Defrost water from a refrigerator, about 0.3 L a day, has to collect beside the compressor and evaporate there. Datum: a point on the steel base plate midway between two 4.5 mm holes, 120 mm apart from left to right, which may locate the part. There is room for 110 mm to left and right, 100 to the front, 85 to the rear (78 in the lowest 24) and 70 upward.

The drain hose, 22 mm across, comes down 48 mm behind the datum and ends 9 mm above the plate. Warm air must not rise through it into the freezer. A hot copper line, 6.35 mm across, lies in the water with its centre 10 mm above the plate. It runs left and right in three rows, 12 mm behind, 20 and 52 mm in front of the datum, within 80 mm either side. Hold at least 1 L. Yearly need: 100,000.

The tray holds warm water close to a hot line, so I choose polypropylene, injection-moulded. It is 200 x 150 mm and 50 mm deep with 2.5 mm walls, and holds about 1.3 L, some four days' water. A rim 3 mm wide all round stiffens the mouth. Walls taper 1 degree.

The floor's upper face is 2.5 mm above the plate, so the hot line clears it by about 4 mm and meets the water once that is as deep. Drying 0.3 L a day takes only about 8 W.

A cup 34 mm across and 20 mm high stands on the floor under the hose. The hose ends 13.5 mm below the cup's brim, so the cup stays full and the water shuts off the air. Its bore of about 30 mm leaves 4 mm round the hose for the overflow.

Two 4 mm pegs under the floor drop into the plate's holes.

The model, in CadQuery:

```python
"""Drip tray. The discharge line lies in it and warms the water, which evaporates; the drain ends in a cup, as a trap.

The origin is in the middle of the mouth, 50 above the brief's datum; y points to the rear.
DRIP_TRAY_AT and HOSE_Y are places in the refrigerator; only their difference, 48, counts here.
"""

import cadquery as cq

PEG_D = 4
WALL = 2.5
DRAFT = 1
DRIP_TRAY = (200, 150, 50)
TRAY_R = 25
TRAY_RIM = 6
DRIP_TRAY_AT, DRIP_PEG_X, TRAP_D, TRAP_H = (-212, 402), 60, 34, 20
HOSE_Y = 450


def rounded(length, width, radius):
    return cq.Sketch().rect(length, width).vertices().fillet(radius)


def shell(size, radius, wall=WALL, edge=5):
    """The outside of a drafted tub with its mouth at z = 0, and its room."""
    length, width, height = size
    return [
        cq.Workplane("XY")
        .placeSketch(rounded(length - 2 * t, width - 2 * t, radius - t))
        .extrude(-(height - t), taper=DRAFT)
        .faces("<Z")
        .edges()
        .chamfer(edge - t * 0.6)
        for t in (0, wall)
    ]


def tray(size, rim, edge):
    body, room = shell(size, TRAY_R, edge=edge)
    flange = cq.Workplane("XY").placeSketch(rim).extrude(-WALL)
    return body.union(flange).cut(room)


trap, floor = (0, HOSE_Y - DRIP_TRAY_AT[1]), WALL - DRIP_TRAY[2]

tub = tray(DRIP_TRAY, rounded(DRIP_TRAY[0] + TRAY_RIM, DRIP_TRAY[1] + TRAY_RIM, TRAY_R + TRAY_RIM / 2), 6)
pegs = (
    cq.Workplane("XY", origin=(0, 0, -DRIP_TRAY[2]))
    .pushPoints([(-DRIP_PEG_X, 0), (DRIP_PEG_X, 0)])
    .circle(PEG_D / 2)
    .extrude(-3)
)
cup = cq.Workplane("XY", origin=(*trap, floor)).circle(TRAP_D / 2).extrude(TRAP_H, taper=DRAFT)
cup_room = (
    cq.Workplane("XY", origin=(*trap, floor + TRAP_H))
    .circle((TRAP_D - 3.4) / 2)
    .extrude(-TRAP_H, taper=DRAFT)
)

result = tub.union(pegs).union(cup).cut(cup_room)
```
